A flash drive is held between two steel rails by one screw on each side. The rails stand clear of the drive, and this part fills the space at the screw.

Datum: lower rear corner of the drive's side; y forward along the rail, z up (mm).

- Space between the rail's inner face and the drive: 1.0.
- M3 countersunk screw at y = 7.4, z = 3.75, tightened to 0.45 N m. Its 90° head reaches through the rail and is still 3.8 across at the rail's inner face.
- The rail is 7.5 high. The left rail's tip tapers from y = 4 to y = -1, where it spans z = 1 to 5.2; the right rail's is nowhere smaller and runs on to y = -8. Nothing may show past either.
- The part stays on the rail when the drive is taken out, and conducts to earth.
- Needed: 400,000 a year, two per carrier, left and right.

Tightening the screw across an open 1 mm gap would bend the rail inward, so the packing must be solid and exactly as thick as the gap. A flat blank of 1 mm DC01 steel strip does this without any forming, and being flat it serves both sides.

The hole is 4.0 mm, not a close fit on the M3 thread, because the tip of the screw's head enters it at 3.8 mm across.

The rear end follows the rail's taper and stops at y = 0, at least 1 mm short of the rail's own tip. Toward the front, a tail 6 mm high runs from y = 11.5 to 21.5. It is the land for a spot weld, well away from the screw. Corners are rounded by 0.5 mm. Part and rail are plated together after welding.

The model, in FreeCAD:

```python
"""Spacer. Doubles the rail at its screw. It lies flat; its x runs along the rail."""

import FreeCAD as App
import Part
from FreeCAD import Vector

drive_h = 7.5
mid_z = drive_h / 2
side_y = 7.4
strip_t = 1
taper_y = 4
spacer_tip, spacer_y = [(taper_y, drive_h), (0, 5.7), (0, 0.7), (1.5, 0)], 11.5
spacer_tail = [(21.5, 0), (21.5, 6), (spacer_y, 6), (spacer_y, drive_h)]  # the land for its spot weld
spacer_hole = 4


def side_view(corners):
    """The spacer's outline, with rounded corners, as a plate strip_t thick."""
    outline = Part.makePolygon([Vector(x, y, 0) for x, y in [*corners, corners[0]]])
    plate = Part.Face(outline).extrude(Vector(0, 0, strip_t))
    upright = [e for e in plate.Edges if e.BoundBox.ZLength > strip_t / 2]
    return plate.makeFillet(strip_t / 2, upright)


hole = Part.makeCylinder(spacer_hole / 2, strip_t + 2, Vector(side_y, mid_z, -1))
spacer = side_view(spacer_tip + spacer_tail).cut(hole)

result = spacer
Part.show(result)
```
